Floor sensors under a serving robot read a magnetic strip and radio tags. Each needs a holder below the chassis.

- Datum: chassis underside, and the sensor's mounting face.
- Chassis: two M5 threads 60 mm apart, 18 mm behind the mounting face.
- Sensor: two M5 threads 60 mm apart in its back, 60 mm below the chassis. The largest is 160 × 22 × 40 mm and weighs 150 g.
- The height must adjust by 5 mm up and down to suit the floor.
- The holder must not disturb the strip's magnetic field.
- Two holders stand back to back, with their mounting faces 58 mm apart.
- Two skids flank this pair, 95 mm apart. Their toes reach under the front sensor, which is of the largest kind, and their tops are 84 mm below the chassis.
- Damp air near the floor. With three in each robot, 900 are needed a year.

A steel bracket would draw the strip's field, so this one is aluminium, 5052-H32, which also stands damp air uncoated. The load is only 1.5 N, and 2 mm sheet is ample. It is laser-cut and bent once to an L.

The foot is 28 mm long. Two of them back to back take 56 of the 58 mm between the mounting faces. The web hangs 75 mm down, far enough to back the sensor's screws at 60 mm.

Those screws pass through upright slots, 16 mm long and 5.5 mm wide, which give the 5 mm of adjustment each way. The front sensor needs room below it to use them: its underside is 60 + 40/2 = 80 mm below the chassis, so with the tops of the skids' toes at 84 mm it meets them after 4 mm, 1 mm short. The skids' designer is therefore asked to set these tops 3 mm lower, at 87 mm, which leaves 2 mm under the lowered sensor. The toes are then still 16 mm thick, and the holder keeps its full slots. The foot has plain 5.5 mm holes, as nothing needs setting there. A width of 90 mm leaves 15 mm of metal outside each hole's centre. Tumbling takes off the cut edges.

The part in build123d (millimetres):

```python
"""Sensor hanger. Aluminium, so that it doesn't disturb the floor strip's field; the slots set the sensor's height."""

import math
from build123d import *

LEFT, RIGHT = SIDES = (1, -1)
CLEAR = {3: 3.4, 4: 4.5, 5: 5.5, 6: 6.6, 8: 9}  # clearance holes, ISO 273 medium
SHEET = 2
CHASSIS_Z = 110
HANGER_WIDTH, HANGER_FOOT, HANGER_HOLES, SENSOR_Z = 90, 28, 60, 50


def across(y):
    """A sketch plane at y, with world x and z as its axes; it extrudes forward."""
    return Plane.XZ.offset(-y)


def outline(points, radius=0):
    """A polygon with rounded corners."""
    face = Face(Wire.make_polygon(points))
    return face.fillet_2d(radius, face.vertices()) if radius else face


def folded(points, t, r=None):
    """The section of a sheet bent along its middle line, with an inside radius of r, or of one thickness."""
    points, r = [Vector(p) for p in points], r or t
    lefts = [Vector(0, 0, t / 2).cross((b - a).normalized()) for a, b in zip(points, points[1:])]
    shifts = [lefts[0], *((a + b) / (1 + 4 * a.dot(b) / t ** 2) for a, b in zip(lefts, lefts[1:])), lefts[-1]]
    face = outline([p + s for p, s in zip(points, shifts)] + [p - s for p, s in zip(points, shifts)][::-1])
    for p, s, a, b in zip(points[1:], shifts[1:], lefts, lefts[1:]):
        inward = s * math.copysign(1, a.cross(b).Z)
        for corner, radius in ((p + inward, r), (p - inward, r + t)):
            face = face.fillet_2d(radius, [face.vertices().sort_by_distance(corner)[0]])
    return face


HANGER_BOLT_Y = HANGER_FOOT - 10

with BuildPart() as part:
    with BuildSketch(Plane.YZ):
        add(folded([(HANGER_FOOT, -SHEET / 2), (SHEET / 2, -SHEET / 2), (SHEET / 2, SENSOR_Z - 15 - CHASSIS_Z)], SHEET))
    extrude(amount=HANGER_WIDTH / 2, both=True)
    with Locations([(s * HANGER_HOLES / 2, HANGER_BOLT_Y) for s in SIDES]):
        Hole(CLEAR[5] / 2, SHEET)
    with BuildSketch(across(SHEET)):
        with Locations([(s * HANGER_HOLES / 2, SENSOR_Z - CHASSIS_Z) for s in SIDES]):
            SlotOverall(16, CLEAR[5], rotation=90)
    extrude(amount=SHEET, mode=Mode.SUBTRACT)

result = part.part
```
